- Covers the hydraulic cylinder inside a grab's tine against falling scrap, and ties the tine's two side plates together.
- Datum: the tine's hinge axis, x outward, z up.
- Side plates: inner faces 106 mm apart. Their upper edge is an arc of 636 mm radius about (295, -420).
- Each side plate has two blind holes for this part, 7.5 mm wide and 4 mm deep, on a 631 mm radius about the same centre, at -0.5° and 10.5° from upright.
- The cylinder's barrel, 70 mm in diameter, passes beneath. Its axis rises to z = 156 at x = 229. The nut at its outer end is 80 mm in diameter, and its top reaches z = 189 at x = 421 when the tine is open.
- At (478, 148) is the rod's pivot. A 28 mm collar stands up from it to z = 187, leans up to 5° in use, and must be reached by a grease gun.
- Scrap drops on it from outside. 300 a year.

Falling scrap calls for a closed, curved cover that also braces the side plates. I cut it from 6 mm S355 and roll it to 634 mm outside radius. It then lies 2 mm below the side plates' edges, which leaves a groove for the weld.

The strip is 105.8 mm wide, 0.1 mm clear at each side, and 242 mm long, covering 22° of arc. Two nibs on each edge drop into the blind holes and hold it for welding. A nib is 4 mm wide in 6 mm plate, 7.2 mm across its corners, so it just enters a 7.5 mm hole.

Both ends have a round notch 35 mm deep. At the outer end a plain edge would touch the grease collar; the notch clears it and lets the gun in. At the hinge end it adds room over the barrel, which would pass about 14 mm below an uncut strip. Equal notches also make the blank symmetrical, so it can't be fitted the wrong way round. The barrel's nut comes closest to the cover, about 6 mm below it when the tine is open.

The part in CadQuery (millimetres):

```python
"""Upper back, drawn hollow side up: its hinge end is x = 0, where its outside starts at z = 0, and y = 0 is the middle of its width."""

import math
import cadquery as cq

WELD_GAP = 0.1  # at each edge of a strip between two plates
BOX_OUT, SIDE_T = 63, 10
BOX_IN = BOX_OUT - SIDE_T
STRIP_T, STRIP_W = 6, 2 * (BOX_IN - WELD_GAP)
NIB_W, NIB_TIP, NIB_L, NIB_AT = 4, 3, 3, (1 / 4, 3 / 4)  # two nibs on each edge set a strip in the side plates
UPPER_R = 636
UPPER_SUNK = 2
UPPER_FROM = -6
UPPER_TO = 16
NOTCH_R, NOTCH_DEEP = 44, 35  # for the barrel at one end of the upper back, for the grease gun at the other

UPPER_BACK_R = UPPER_R - UPPER_SUNK


def unrolled(outside_r, thickness, angle):
    return math.radians(angle) * (outside_r - thickness / 2)


def upper_back_flat():
    length = unrolled(UPPER_BACK_R, STRIP_T, UPPER_TO - UPPER_FROM)
    notch_y = math.sqrt(NOTCH_R**2 - (NOTCH_R - NOTCH_DEEP) ** 2)
    nib = [(-NIB_W / 2, 0), (-NIB_TIP / 2, NIB_L), (NIB_TIP / 2, NIB_L), (NIB_W / 2, 0)]
    side = [(0, notch_y), (0, STRIP_W / 2)]
    for k in NIB_AT:
        side += [(k * length + x, STRIP_W / 2 + y) for x, y in nib]
    side += [(length, STRIP_W / 2), (length, notch_y)]
    return (
        cq.Workplane("XY")
        .polyline(side)
        .threePointArc((length - NOTCH_DEEP, 0), (length, -notch_y))
        .polyline([(x, -y) for x, y in reversed(side)])
        .threePointArc((NOTCH_DEEP, 0), (0, notch_y))
        .wire()
    )


flat = upper_back_flat()
outside_r = UPPER_BACK_R
thickness = STRIP_T

middle = outside_r - thickness / 2


def bent(edge, r):
    points = [edge.positionAt(k / 16) for k in range(17)]
    points = [cq.Vector(r * math.sin(p.x / middle), p.y, outside_r - r * math.cos(p.x / middle)) for p in points]
    return cq.Edge.makeSpline(points, parameters=list(range(17)))


walls = cq.Shell.makeShell(
    [
        cq.Face.makeRuledSurface(bent(e, middle - thickness), bent(e, middle + thickness))
        for e in flat.val().Edges()
    ]
)
ring = (
    cq.Workplane("XZ", origin=(0, 0, outside_r))
    .circle(outside_r)
    .circle(outside_r - thickness)
    .extrude(STRIP_W / 2 + NIB_L + 10, both=True)
)
blank = min(ring.val().split(walls).Solids(), key=lambda s: s.BoundingBox().ylen)

result = cq.Workplane(obj=blank)
```
